- Backbone and collecting pipe of a six-place vacuum filtration manifold. It carries six valves between two end plates and leads their filtrate to one pump hose.
- Datum: middle of the axis, x along it.
- End plates: 12 mm thick, inner faces at x = ±388 mm, bores 32.0 mm with 0.5 mm chamfers. They are feet and carrying handles and must not work loose.
- Valves: upright, in one line, at x = ±67.5, ±202.5 and ±337.5 mm. Their male 1/4 NPT nipples enter 8.6 to 10 mm.
- Ends: a hose barb and a drain plug, both male 1/4 NPT, enter 10 mm on the axis.
- Room: 23 mm round the axis, below the hand slots.
- Loads: 80 kPa below atmosphere inside, and about 9 N from each station with full vessels.
- No passage under 4 mm. Mass at most 2.3 kg.
- Washed with water and ethanol, and autoclaved at 121 °C.
- 1,000 a year.

Eight pipe threads have to seal in this part, so I put them in its own wall. Welded bosses would allow a thin tube, but add six welds that must be tight and upright.

With 35 mm outside and a 9.6 mm bore the wall is 12.7 mm. The ports are tapped 12.5 mm deep, which takes the nipples at their deepest. The core drill goes on to 15 mm and opens into the bore about 9 mm wide. All eight ports are drilled 11.1 mm (7/16 in). The core of a 1/4 NPT thread is about 11.4 mm at the mouth and narrows inward, so with a drill of 11.7 mm, 0.6 mm too much, the crests would come out short and could leak. The bore is smaller than the drill, so the end ports have metal to cut.

The volume is 695 cm³: 1.9 kg in aluminium 6061-T6, but 5.5 kg in stainless steel. I saw heavy-wall extruded tube to 800 mm, turn the ends, drill, tap and anodise.

The end seats are 32.08 mm, a press fit of 0.08 mm, with a lead-in. Each plate stops on a shoulder that bears on a 1 mm ring outside the bore's chamfer. No screws are needed. The plates are of the same alloy, so the fit also holds in the autoclave.

CAD program (CadQuery, mm):

```python
"""Tube."""

import math
import cadquery as cq

NPT_D = 13.5
PORT_CORE, PORT_DEEP, PORT_SINK = 11.1, 12.5, 15  # core (7/16 in drill), tapped depth and countersink
DRILL_POINT = 118
TUBE_D = 35
SPAN = 776
PITCH = 135
TUBE_BORE = 9.6  # it leaves stock for the end ports
SEAT_D, SEAT_PRESS, SEAT_LEAD = 32, 0.08, 0.5  # press seat in the end plates, knurled and drawn plain, with a lead-in on both
PORT_DRILLED, END_DRILLED = 15, 17
PLATE_T = 12
TUBE_END = SPAN / 2 + PLATE_T
HOLDERS = [(255, 55, -70), (239, 39, 160), (236, 52, 35), (257, 66, -65), (248, 53, 60), (239, 58, 190)]
STATIONS = range(1, len(HOLDERS) + 1)


def tan(degrees):
    return math.tan(math.radians(degrees))


def turned(points):
    """A solid of revolution about z from corners (r, z)."""
    return cq.Workplane("XZ").polyline(points).close().revolve(360, (0, 0, 0), (0, 1, 0))


def drilled(d, depth):
    """The room that a twist drill leaves, from z = 0 downward."""
    return turned([(0, 0), (0, -depth - d / 2 / tan(DRILL_POINT / 2)), (d / 2, -depth), (d / 2, 0)])


def npt_port(depth):
    """The room of a countersunk port for 1/4 NPT that is drilled to depth, from z = 0 downward."""
    r, sink = NPT_D / 2, PORT_SINK / 2
    return drilled(PORT_CORE, depth).union(turned([(0, 0), (0, -PORT_DEEP), (r, -PORT_DEEP), (r, r - sink), (sink, 0)]))


def station_x(n):
    return (n - (len(STATIONS) + 1) / 2) * PITCH


seat, shoulder = (SEAT_D + SEAT_PRESS) / 2, SPAN / 2
half = [(TUBE_D / 2, shoulder), (seat, shoulder), (seat, TUBE_END - SEAT_LEAD / tan(20)), (seat - SEAT_LEAD, TUBE_END), (TUBE_BORE / 2, TUBE_END)]
tube = turned(half + [(r, -z) for r, z in reversed(half)]).rotate((0, 0, 0), (0, 1, 0), -90)

end_port = npt_port(END_DRILLED).translate((0, 0, TUBE_END))
for angle in (90, -90):  # barb and drain plug
    tube = tube.cut(end_port.rotate((0, 0, 0), (0, 1, 0), angle))

valve_port = npt_port(PORT_DRILLED)
for n in STATIONS:  # valves
    tube = tube.cut(valve_port.translate((station_x(n), 0, TUBE_D / 2)))

result = tube
```
